A child's toy is filled with water through a spout, which is closed by a lid with a round spigot. Needed: the piece between the two. Datum: the spigot's lower end, z up, mm.

- Spigot: 5.6 across at its end, 5.7 at a shoulder at z = 5.5. A screwed washer, 7 across, closes the lower end and keeps the piece on.
- Spout: 8.0 bore near z = 2, widening slightly upward, and opening into a funnel at z = 4.5.
- It stops water splashing out, and its grip alone holds the lid on. A child pulls it out by hand at each filling.
- Air must enter the tank as water is used. It comes down a groove 0.6 wide in the spigot and has to get past the washer, however the piece is turned.
- Tap water; 100,000 a year.

Grip and seal both need something soft that recovers after many fillings, so this is a sleeve moulded in silicone.

The bore is 5.4 mm and stretches onto the spigot. The length is 5.4 mm, just under the room between shoulder and washer. The upper 2 mm of the body is 7.6 mm across and passes the spout freely. Only a bead of 8.3 mm touches it: there the wall of 1.45 mm is pressed into about 1.2 mm, a squeeze of some 18%. A short bead grips well enough for a lid, yet a child can pull it. Its lower side is tapered to find the spout.

For the air, the lower end has a shallow rebate round the bore and four notches, 1 mm wide and 0.6 mm high, which open beyond the washer's edge. The rebate joins them all to the groove, so the plug may sit at any angle.

The model, in FreeCAD:

```python
"""Filler plug. A sleeve on the lid's spigot, captive between the shoulder and a screwed washer. Its lower end is z = 0, up to 0.1 above the spigot's."""

import FreeCAD as App
import Part
from FreeCAD import Vector

BUNG_BORE, BUNG_BODY, BUNG_BEAD, BUNG_L = 5.4, 7.6, 8.3, 5.4  # the filler plug; its bead is squeezed by 18%
BUNG_NOTCHES, BUNG_NOTCH_W, BUNG_NOTCH_H, BUNG_REBATE = 4, 1, 0.6, 0.3  # they lead the vent's air past the washer, however the plug is turned

bore, body, bead = BUNG_BORE / 2, BUNG_BODY / 2, BUNG_BEAD / 2
points = [(bore, 0), (body - 0.2, 0), (bead, 1.4), (bead, 2.6), (body, 3.4), (body, BUNG_L), (bore, BUNG_L), (bore, 0)]
profile = Part.Face(Part.makePolygon([Vector(x, 0, z) for x, z in points]))
plug = profile.revolve(Vector(0, 0, 0), Vector(0, 0, 1), 360)
plug = plug.cut(Part.makeCylinder(bore + BUNG_REBATE, BUNG_NOTCH_H))
notch = Part.makeBox(bead, BUNG_NOTCH_W, BUNG_NOTCH_H, Vector(bore - bead / 2, -BUNG_NOTCH_W / 2, 0))
for i in range(BUNG_NOTCHES):
    plug = plug.cut(notch.rotated(Vector(0, 0, 0), Vector(0, 0, 1), i * 360 / BUNG_NOTCHES))

result = plug.removeSplitter()
Part.show(result)
```
